This hub carries a 17-bit encoder's turning parts on the rear stub of a servo motor's shaft. Distances run backward from the stub's shoulder.

- Stub: 11.98 across, 15 long, M4 thread in its end; a 2 mm pin stands out 3 on one side, at 2.
- Two preloaded bearings, 17 × 26 × 5, from 5 to 15; their inner rings are 19.9 outside.
- Plastic base, which stands still round the bearings: its lip, 23.6 inside, runs from 15 to 16.5, and its lamp, under 6 across, shines through the disc 20.5 off the axis.
- Glass code disc, 50 × 20 × 1, front face at 20.6. It is pushed true under a microscope, then glued.
- Ring magnet, 16 × 9 × 1.5, for counting turns; its field must reach a sensor on the board.
- Circuit board from 24 on, with an 8.4 hole for the M4 screw and its key.

Disc and magnet are set to the pin's angle. Speed is up to 1,200 r/min, loads are slight, and one count is about 1 µm at the tracks. 4,000 a year.

One count is 1 µm, finer than a lathe holds, so the disc is pushed true while the hub turns in its bearings. Its round seat need only leave room for that; the bearing seat must be round, and the flange's face square to it, so that the glass does not wobble. The hub is turned: the shaft's side first, then the disc's seat with that side held in a collet. The bearing seat is ground. Stainless 303 is hardly magnetic, so it does not draw off the magnet's field, and it cuts well.

The bearings press onto 17.01 and stop at a shoulder of 19.6, which touches only the inner rings. A 28 mm flange, 2 thick, carries the glass. The disc's seat is 19.9, which leaves 0.1 of room to push the tracks true.

The 12 mm bore is 15.3 deep, so the hub's front face meets the shaft's shoulder before the stub bottoms. The screw's head bears on a 3.2 mm web, inside the magnet's hole. The magnet sits in a recess flush with the rear face.

A slot 2.1 wide takes the pin and clocks the hub.

The part in OpenSCAD (millimetres):

```openscad
// Encoder hub. Its slot takes the shaft's pin; disc and magnet are glued on with their zero over the slot.
//
// z runs backward along the shaft, and the stub's shoulder lies at z = 150.

$fn = 96;
eps = 0.01;

LEAD_IN = 0.5;  // chamfer at the bore's mouth
CLEARANCE_M4 = 4.5;  // ISO 273 medium
// 6803-2Z, the first of a preloaded pair
ENCODER_BEARING_BORE = 17;
ENCODER_BEARING_W = 5;
ENCODER_BEARING_Z = 155;
SEAT_OVER = 0.01;
STUB_D = 12;
STUB_Z = 150;
END_Z = 165;
PIN_Z = 152;
PIN_D = 2;
PIN_PLAY = 0.1;
BASE_LIP_Z = ENCODER_BEARING_Z + 2 * ENCODER_BEARING_W;
CODE_DISC_HOLE_D = 20;
CODE_DISC_T = 1;
CODE_DISC_Z = 170.6;
CENTRING_PLAY = 0.1;  // room to push the disc's tracks true, within 0.003, before its glue is cured
ENCODER_SHOULDER_D = 19.6;
ENCODER_FLANGE_D = 28;
ENCODER_FLANGE_T = 2;
ENCODER_SEAT_Z = 168.5;
TURN_MAGNET_D = 16;
TURN_MAGNET_HOLE_D = 9;
TURN_MAGNET_T = 1.5;

ENCODER_HUB_D = ENCODER_BEARING_BORE + SEAT_OVER;
ENCODER_HUB_TOP = CODE_DISC_Z + CODE_DISC_T;
DISC_SEAT_D = CODE_DISC_HOLE_D - CENTRING_PLAY;

// Contours are lists of corners [diameter, z].
ENCODER_HUB_REAR = [
    [ENCODER_FLANGE_D, CODE_DISC_Z],
    [DISC_SEAT_D, CODE_DISC_Z],
    [DISC_SEAT_D, ENCODER_HUB_TOP - 0.3],
    [DISC_SEAT_D - 0.6, ENCODER_HUB_TOP]
];
ENCODER_HUB_FRONT = [
    [ENCODER_HUB_D - 0.6, STUB_Z],
    [ENCODER_HUB_D, STUB_Z + 0.3],
    [ENCODER_HUB_D, BASE_LIP_Z],
    [ENCODER_SHOULDER_D, BASE_LIP_Z],
    [ENCODER_SHOULDER_D, CODE_DISC_Z - ENCODER_FLANGE_T],
    [ENCODER_FLANGE_D, CODE_DISC_Z - ENCODER_FLANGE_T]
];
ENCODER_HUB_BORE = [
    [STUB_D + 2 * LEAD_IN, STUB_Z - eps],
    [STUB_D + 2 * LEAD_IN, STUB_Z],
    [STUB_D, STUB_Z + LEAD_IN],
    [STUB_D, END_Z + 0.3]
];
ENCODER_HUB_RECESS = [
    [TURN_MAGNET_D + 0.1, ENCODER_HUB_TOP + eps],
    [TURN_MAGNET_D + 0.1, ENCODER_HUB_TOP - TURN_MAGNET_T],
    [TURN_MAGNET_HOLE_D, ENCODER_HUB_TOP - TURN_MAGNET_T],
    [TURN_MAGNET_HOLE_D, ENCODER_SEAT_Z]
];
PIN_SLOT_W = PIN_D + PIN_PLAY;
PIN_SLOT_L = PIN_Z - STUB_Z + PIN_D / 2 + 0.5;

// The solid of revolution between the z axis and a contour.
module turned(points) {
    rotate_extrude()
        polygon(concat(
            [[0, points[0][1]]],
            [for (p = points) [p[0] / 2, p[1]]],
            [[0, points[len(points) - 1][1]]]
        ));
}

difference() {
    turned(concat(ENCODER_HUB_FRONT, ENCODER_HUB_REAR));
    turned(ENCODER_HUB_BORE);
    turned(ENCODER_HUB_RECESS);

    // end screw
    translate([0, 0, STUB_Z - 2 * eps])
        cylinder(d = CLEARANCE_M4, h = ENCODER_HUB_TOP - STUB_Z + 4 * eps);

    // pin slot, on the +x side only
    translate([0, -PIN_SLOT_W / 2, STUB_Z - 3 * eps])
        cube([ENCODER_HUB_D, PIN_SLOT_W, PIN_SLOT_L + 3 * eps]);
}
```
